- Closes a motor's terminal box and carries its two cable receptacles.
- Datum: the centre of the box's rim, 86 x 58 mm. M4 threads stand in its corners at x ±38, y ±24 mm.
- The rim is 3 mm wide, with posts of 4.6 mm radius round the threads. A rubber gasket 1 mm thick lies on it, inside the screws.
- Receptacles: flanges 28 mm square with a face seal of 22 mm outside diameter. M3 screws on a 22.6 mm square. Leads and plugs pass through a push-in rubber grommet, 14.4 mm inside, which needs a 16 mm hole.
- On each flange an elbow 26 mm across swivels through 270 degrees. Its mouth reaches 34.8 mm from its own axis and must pass the other elbow.
- Terminals in the box reach 0.1 mm above the rim and need 1.5 mm of air.
- The lid may rise 15 mm above the rim.
- IP65; coolant mist; plugs screwed on by hand.
- The lid must be earthed through the box.
- 5,000 a year.

The elbows set the layout. A mouth that reaches 34.8 mm has to pass an elbow of 13 mm radius, so their axes need more than 47.8 mm. Across the lid there's no room for that, and in line along it a mouth turned lengthwise would face the other elbow, with no room for its plug. On the diagonal, at x ±19.5 and y ±14 mm, both work. The axes are 48.0 mm apart there, so a mouth passes by only 0.2 mm, and the flanges' play of 0.1 mm each on their screws can use that up. Push the two receptacles apart as their screws are tightened, which makes it 0.4 mm.

Each receptacle gets a faced seat, 28.3 mm square and 11 mm above the rim. The lid is 9 mm thick there, so the M3 holes stay blind and can't leak. Under the seats it starts 2 mm above the rim, which leaves 1.9 mm over the terminals. Between them it's hollowed to about 3 mm of roof.

The underside is cut back by 0.8 mm except at four corner feet. They seat on bare metal, which earths the lid and fixes the squeeze of a gasket.

Die-cast A380 gives crown, seats and hollows in one shot. The crown's corners are cut away and scalloped, so the M4 heads sit on a 4 mm ledge.

The part in build123d (millimetres):

```python
"""Box lid."""

import math
from build123d import *

STOCK = 0.5
PITCH = {3: 0.5, 4: 0.7, 5: 0.8, 6: 1.0, 8: 1.25}  # ISO 261 coarse threads
CLEAR = {3: 3.4, 4: 4.5, 5: 5.5}  # ISO 273 clearance holes
BOX_L = 86
BOX_W = 58
BOX_R = 5
BOX_WALL = 3
POST_R = 4.6
GASKET_GAP = 0.8
FOOT_R = 3  # under the lid's corners, outside its gasket
LID_SCREW_X = BOX_L / 2 - BOX_R
LID_SCREW_Y = BOX_W / 2 - BOX_R
LID_T, CROWN_L, CROWN_W, CROWN_H, CROWN_R, CROWN_CORNER, SCALLOP_R = 4, 79, 52, 10, 3, 9.5, 3.9
SEAT, SEAT_H, SEAT_X, SEAT_Y = 29, 11, 19.5, 14
LID_HOLLOW, SEAT_UNDER, SEAT_HOLE, SEAT_THREAD, SEAT_DRILLED = 7, 2, 16, 5.8, 6.7
BASE_R = 2.5
BASE_HOLES = 22.6


def corners(x, y):
    return [(x, y), (-x, y), (-x, -y), (x, -y)]


def lean(height, angle):
    return height * math.tan(math.radians(angle))


LID_HOLES = corners(LID_SCREW_X, LID_SCREW_Y)
SEATS = [(-SEAT_X, -SEAT_Y), (SEAT_X, SEAT_Y)]  # power, signal
SEAT_HOLES = [(x + u, y + v) for x, y in SEATS for u, v in corners(BASE_HOLES / 2, BASE_HOLES / 2)]


def outline(points, plane=Plane.XY):
    """A closed polygon; a third number rounds that corner."""
    with BuildSketch() as sketch:
        with BuildLine():
            Polyline(*[p[:2] for p in points], close=True)
        make_face()
        for x, y, radius in (p for p in points if len(p) == 3):
            fillet(sketch.vertices().sort_by_distance((x, y, 0))[0], radius)
    face = sketch.face()
    return plane * (face if face.normal_at().Z > 0 else -face)


def half_section(*points):
    """(radius, z) corners of a round piece, to be revolved about z."""
    return outline(points, Plane.XZ)


def cut_corners(length, width, corner):
    with BuildSketch() as sketch:
        Rectangle(length, width)
        chamfer(sketch.vertices(), corner)
    return sketch.face()


def tapped_hole(d, thread, drilled, point=140):
    """A blind tapped hole that runs down from z = 0."""
    core = (d - PITCH[d]) / 2
    with BuildPart() as hole:
        revolve(half_section((0, 0), (d / 2, 0), (d / 2, -thread), (core, -thread), (core, -drilled), (0, -drilled - lean(core, 90 - point / 2))), Axis.Z)
    return hole.part


def box_room(post):
    with BuildSketch() as sketch:
        Rectangle(BOX_L - 2 * BOX_WALL, BOX_W - 2 * BOX_WALL)
        with Locations(*LID_HOLES):
            Circle(post, mode=Mode.SUBTRACT)
        fillet(sketch.vertices(), 2.5)
    return sketch.face()


def lid_feet(grown=0.0):
    """The four corners of the lid, each from a round about its screw out past the edge."""
    reach = 2 * BOX_R
    with BuildSketch() as sketch:
        with Locations(*corners(LID_SCREW_X + reach - FOOT_R, LID_SCREW_Y + reach - FOOT_R)):
            RectangleRounded(2 * (reach + grown), 2 * (reach + grown), FOOT_R + grown)
    return sketch.sketch


def box_lid_casting():
    under, ledge = Plane.XY.offset(-STOCK), Plane.XY.offset(LID_T)
    with BuildPart() as crown:
        with BuildSketch(ledge) as plan:
            add(cut_corners(CROWN_L, CROWN_W, CROWN_CORNER))
            fillet(plan.vertices(), 5)
        extrude(amount=CROWN_H - LID_T, taper=15)
        fillet(crown.edges().group_by(Axis.Z)[-1], CROWN_R)
        with BuildSketch(ledge):
            with Locations(*SEATS):
                RectangleRounded(SEAT, SEAT, BASE_R)
        extrude(amount=SEAT_H + STOCK - LID_T, taper=3)
        with Locations(*[(x, y, LID_T) for x, y in LID_HOLES]):
            Cone(SCALLOP_R, SCALLOP_R + 0.4, SEAT_H - LID_T + 1, align=(Align.CENTER, Align.CENTER, Align.MIN), mode=Mode.SUBTRACT)
    with BuildPart() as casting:
        with BuildSketch(under):
            RectangleRounded(BOX_L, BOX_W, BOX_R)
        extrude(amount=LID_T + STOCK, taper=3)
        add(crown.part)
        extrude(under * box_room(POST_R), amount=SEAT_UNDER + STOCK, taper=6, mode=Mode.SUBTRACT)
        with BuildSketch(Plane.XY.offset(SEAT_UNDER)) as hollow:
            add(cut_corners(CROWN_L - 15, CROWN_W - 3.5, CROWN_CORNER / 2))
            with Locations(*SEATS):
                Rectangle(SEAT - 2, SEAT - 2, mode=Mode.SUBTRACT)
            fillet(hollow.vertices(), 2)
        extrude(amount=LID_HOLLOW - SEAT_UNDER, taper=10, mode=Mode.SUBTRACT)
        with BuildSketch(Plane.XY.offset(SEAT_UNDER)):
            with Locations(*SEATS):
                Circle(SEAT_HOLE / 2 + 0.5)
        extrude(amount=SEAT_H + STOCK - SEAT_UNDER, taper=3, mode=Mode.SUBTRACT)
    return casting.part


with BuildPart() as lid:
    add(box_lid_casting())
    split(bisect_by=Plane.XY, keep=Keep.TOP)
    split(bisect_by=Plane.XY.offset(SEAT_H), keep=Keep.BOTTOM)
    with BuildSketch():  # the gasket's seat
        Rectangle(BOX_L, BOX_W)
        add(lid_feet(), mode=Mode.SUBTRACT)
    extrude(amount=GASKET_GAP, mode=Mode.SUBTRACT)
    with Locations(*LID_HOLES):
        Hole(CLEAR[4] / 2)
    with Locations(*[(x, y, SEAT_H) for x, y in SEAT_HOLES]):
        add(tapped_hole(3, SEAT_THREAD, SEAT_DRILLED), mode=Mode.SUBTRACT)

result = lid.part
```
